Payloads of up to 6 kg ride under a drone on two 12 mm rails, each held at two places by a part like this, 160 a year in all. The rail's axis runs 13.5 mm below the hub's floor, in a rubber grommet that fits a 16 mm hole in a wall 6 mm thick and has lips 18.5 mm across. M3 screws come down through the floor 11 mm either side of the axis. A payload plate passes 13 mm below the axis, and a 3 g landing pulls the more heavily loaded hangers down with about 75 N.

The grommet settles much of this: a 16 mm hole in a 6 mm plate. Standing that plate on edge under the floor leaves room for two threads in its top, so one milled 6061 piece does without a flange or loose nuts. It is profiled from bar, faced, then drilled and tapped in a jig.

The width is 30 mm, which leaves 4 mm from each screw's axis to the side. The M3 threads are 7.5 mm deep and pass beside the hole with more than 2 mm of metal between. Each screw carries about 75 / 2 = 38 N.

The bottom is rounded at 11.5 mm radius and ends 11.5 mm below the rail's axis. That backs the grommet's lip all round, leaves 3.5 mm of metal under the hole and clears the payload plate by 1.5 mm.

The model, in FreeCAD:

```python
"""Rail hanger. The rail runs along Z through a rubber grommet; +y lies against the base plate."""

import math

import FreeCAD as App
import Part
from FreeCAD import Vector

ARM_Z = 533
THIN = 1.52
PITCH = {3: 0.5, 4: 0.7, 5: 0.8, 6: 1}
TAP_DRILL = {3: 2.5, 4: 3.3, 5: 4.2, 6: 5}
GROMMET_HOLE = 16
HUB_HALF = 23
BASE_TOP = ARM_Z - HUB_HALF
BASE_Z = BASE_TOP - THIN
RAIL_Z = 495
HANGER_W = 30
HANGER_T = 6
HANGER_R = 11.5
HANGER_SCREW = 11
HANGER_THREAD = 7.5
ALONG_Y = App.Rotation(Vector(1, 0, 0), -90)


def pilot_depth(size, depth):
    return depth + 3 * PITCH[size]


def tapped_hole(size, depth):
    """A blind thread down from z = 0, with the rest of its drilled hole."""
    core, floor = TAP_DRILL[size] / 2, pilot_depth(size, depth)
    thread = Part.makeCylinder(size / 2, depth, Vector(0, 0, -depth))
    pilot = Part.makeCylinder(core, floor - depth, Vector(0, 0, -floor))
    tip = Part.makeCone(0, core, 0.6 * core, Vector(0, 0, -floor - 0.6 * core))
    return thread.multiFuse([pilot, tip]).removeSplitter()


def hanger_outline():
    rise = BASE_Z - RAIL_Z
    x = HANGER_W / 2
    flat = x - HANGER_R
    d = HANGER_R * math.sqrt(0.5)
    bottom_left, bottom_right = Vector(-flat, -HANGER_R, 0), Vector(flat, -HANGER_R, 0)
    right, top_right = Vector(x, 0, 0), Vector(x, rise, 0)
    top_left, left = Vector(-x, rise, 0), Vector(-x, 0, 0)
    edges = [
        Part.LineSegment(bottom_left, bottom_right).toShape(),
        Part.Arc(bottom_right, Vector(flat + d, -d, 0), right).toShape(),
        Part.LineSegment(right, top_right).toShape(),
        Part.LineSegment(top_right, top_left).toShape(),
        Part.LineSegment(top_left, left).toShape(),
        Part.Arc(left, Vector(-flat - d, -d, 0), bottom_left).toShape(),
    ]
    return Part.Face(Part.Wire(edges))


hanger = hanger_outline().translated(Vector(0, 0, -HANGER_T / 2)).extrude(Vector(0, 0, HANGER_T))
hanger = hanger.cut(Part.makeCylinder(GROMMET_HOLE / 2, HANGER_T + 2, Vector(0, 0, -HANGER_T / 2 - 1)))
for s in (1, -1):
    place = App.Placement(Vector(HANGER_SCREW * s, BASE_Z - RAIL_Z, 0), ALONG_Y)
    hanger = hanger.cut(tapped_hole(3, HANGER_THREAD).transformed(place.toMatrix()))

result = hanger
Part.show(result)
```
